The first gear of a servo's reduction sits on the motor shaft and runs fast under a light load. Heights are from the motor's front face.
- Shaft: 1.0 mm, ending at 3.4 mm, with knurl ridges 1.04 mm across; the pinion must hold on these alone
- Motor boss: 4 mm across, 1.4 mm high
- Driven gear: acetal, 42 teeth, module 0.3, 20° pressure angle, profile shift −0.5, centre 7.5 mm away, face from 2.35 to 3.15 mm
- Ratio 5.25:1, with 0.04 mm of backlash
- It turns in a 4.0 mm bore closed at 3.7 mm
- 1.7 mN m at stall, 11,200 rpm free
- 60,000 a year

A 5.25 ratio against 42 teeth means 8 teeth. So few would be undercut at 20°, so the profile is shifted out by 0.5 module. That also matches the wheel's −0.5 at the standard centre distance. The tips come to 3.2 mm, which leaves 0.4 mm all round in the bore.

Under the tooth roots only about 0.47 mm of wall remains round the shaft. A plastic this thin could relax on the knurl; brass C360 keeps its grip and cuts cleanly. The blank is turned, drilled and parted from bar, then hobbed on its bore so that the teeth run true.

The bore is 1.0 +0.02 / 0 mm, and the ridges bite 0.01 to 0.02 mm into it. The length is 1.8 mm, though the wheel needs only 0.8: the rest gives the press more grip and covers the wheel's float.

The model, in CadQuery:

```python
"""Motor pinion. z = 0 is its end toward the motor, 1.6 mm above the motor's front face."""

import math
import cadquery as cq

MODULES = (0.3, 0.3, 0.4, 0.6)
TEETH = ((8, 42), (10, 43), (8, 31), (9, 24))  # pinion and wheel of each stage
PRESSURE_ANGLES = (20, 20, 20, 22.5)
SHIFTS = (0.5, 0.4, 0.5, 0.35)  # the pinions' profile shift in modules
ADDENDA = ((0.85, 1), (0.95, 1), (0.85, 1), (0.95, 0.95))  # in modules, cut back for tip lands of 0.3 module
FLANK_DEPTH = 0.75  # in modules under the shifted pitch circle, where the round root begins
BACKLASHES = (0.04, 0.04, 0.03, 0.025)
MOTOR_SHAFT_D = 1.0
PINION_L = 1.8
PINION_BORE = MOTOR_SHAFT_D


def polar(r, degrees):
    return r * math.cos(math.radians(degrees)), r * math.sin(math.radians(degrees))


def involute(angle):
    return math.tan(angle) - angle


def teeth(stage, count, shift, addendum, phase):
    """An involute outline with fully round roots and a tooth at phase degrees; each gear gives half of the backlash."""
    module, alpha = MODULES[stage], math.radians(PRESSURE_ANGLES[stage])
    pitch_r = module * count / 2
    base_r, form_r, tip_r = pitch_r * math.cos(alpha), pitch_r + module * (shift - FLANK_DEPTH), pitch_r + module * (shift + addendum)
    thickness = module * (math.pi / 2 + 2 * shift * math.tan(alpha)) - BACKLASHES[stage] / 2

    def half(r):
        return math.degrees(thickness / (2 * pitch_r) + involute(alpha) - involute(math.acos(min(base_r / r, 1))))

    radii = [form_r + (tip_r - form_r) * k / 6 for k in range(7)]
    step = 360 / count
    outline = cq.Workplane("XY").moveTo(*polar(form_r, phase - half(form_r)))
    for k in range(count):
        middle = phase + k * step
        outline = (
            outline.spline([polar(r, middle - half(r)) for r in radii[1:]], includeCurrent=True)
            .threePointArc(polar(tip_r, middle), polar(tip_r, middle + half(tip_r)))
            .spline([polar(r, middle + half(r)) for r in radii[-2::-1]], includeCurrent=True)
            .tangentArcPoint(polar(form_r, middle + step - half(form_r)), relative=False)
        )
    return outline.close()


def toward_wheel(stage):
    """The way from a stage's pinion to its wheel, in degrees: the second stage runs back toward the motor."""
    return 180 if stage == 1 else 0


def pinion_of(stage):
    return teeth(stage, TEETH[stage][0], SHIFTS[stage], ADDENDA[stage][0], toward_wheel(stage))


pinion = pinion_of(0).extrude(PINION_L).faces(">Z").workplane().hole(PINION_BORE)

result = pinion
```
